- Ties together the two halves of a split rubber cleat on a track belt, at the middle of its length.
- Datum: the belt's outer face, on the cleat's centre line.
- The cleat is 24 wide at its foot, 19 at its top, 15 high. A slot 20 mm wide runs across it, with its floor 2 mm up.
- Two M5 screws pass along the cleat, 7.5 up and 5.5 to each side of the centre line.
- Load: when this cleat alone hooks a step edge, the track pulls 1500 N.
- It must not stand above the rubber, which runs on hard floors.
- Water, grit, road salt; can't be repainted in place.
- 120 a year.

Grit strips any coating here, so the link is bare 304 stainless.

It is a block 22 × 11 × 20 mm. The outline is laser-cut from 20 mm plate, and the two 5.5 mm holes are drilled, as they are too deep and narrow to cut cleanly.

The 20 mm thickness fills the slot, so the link can't rock on its screws. It stands from 2 to 13 mm above the belt, so the rubber on both sides of the slot is 2 mm higher and can wear by that much.

Even if it took the whole 1500 N, the section beside a hole is (11 - 5.5) × 20 = 110 mm², or 14 MPa. The size follows from the slot and the screws, not from strength.

The corners have a radius of 3 mm.

The part in build123d (millimetres):

```python
"""Coupling link. y points up from the belt's outer face, x is 0 on the cleat's centre line, and z runs along the cleat from one wall of the slot."""

from math import dist, radians, sin, tan
from build123d import *

def grid(first, second):
    return [(a, b) for a in first for b in second]


def both(value, middle=0):
    return middle - value, middle + value


CLEAR = {3: 3.4, 4: 4.5, 5: 5.5, 6: 6.6, 8: 9, 10: 11, 12: 12.5}
COUPLING_BOLTS = grid(both(5.5), (7.5,))
COUPLING_LINK = 20
CUT = Mode.SUBTRACT
HANGING = (Align.CENTER, Align.CENTER, Align.MAX)


def closed(arcs):
    """A sketch through arcs (start, middle, end), joined by straight lines."""
    with BuildSketch(mode=Mode.PRIVATE) as sketch:
        with BuildLine():
            for (start, middle, end), following in zip(arcs, arcs[1:] + arcs[:1]):
                if dist(start, end) > 1e-6:
                    ThreePointArc(start, middle, end)
                if dist(end, following[0]) > 1e-6:
                    Line(end, following[0])
        make_face()
    return sketch.sketch


def outline(*corners):
    """A sketch through corners (x, y) or (x, y, radius)."""
    points, arcs = [Vector(*c[:2]) for c in corners], []
    for k, here in enumerate(points):
        radius = corners[k][2] if len(corners[k]) > 2 else 0
        back, on = (points[k - 1] - here).normalized(), (points[(k + 1) % len(points)] - here).normalized()
        arc = [here] * 3
        if radius:
            half = radians(back.get_angle(on)) / 2
            arc = [here + back * (radius / tan(half)), here + (back + on).normalized() * (radius / sin(half) - radius), here + on * (radius / tan(half))]
        arcs.append([(p.X, p.Y) for p in arc])
    return closed(arcs)


def rectangle(x0, x1, y0, y1, radius=0):
    return outline((x0, y0, radius), (x1, y0, radius), (x1, y1, radius), (x0, y1, radius))


def slab(sketch, start, end, mode=Mode.ADD, on=Plane.XY):
    extrude(on.offset(start) * sketch, amount=end - start, dir=on.z_dir, mode=mode)


def face(way, at, points=((0, 0),), about=(0, 0)):
    """Places on a face that looks along "+x", "-y" and so on; the points name the two other axes in their order."""
    axis, normal = "xyz".index(way[1]), [0, 0, 0]
    normal[axis] = 1 if way[0] == "+" else -1
    moved = [(a + about[0], b + about[1]) for a, b in points]
    return [Plane((*p[:axis], at, *p[axis:]), x_dir=(0, 1, 0) if axis == 0 else (1, 0, 0), z_dir=normal).location for p in moved]


def drilled(places, diameter, depth):
    with Locations(*places):
        Cylinder(diameter / 2, depth, align=HANGING, mode=CUT)


thickness = COUPLING_LINK

with BuildPart() as link:
    slab(rectangle(-11, 11, 2, 13, 3), 0, thickness)
    drilled(face("+z", thickness, COUPLING_BOLTS), CLEAR[5], thickness)

result = link.part
```
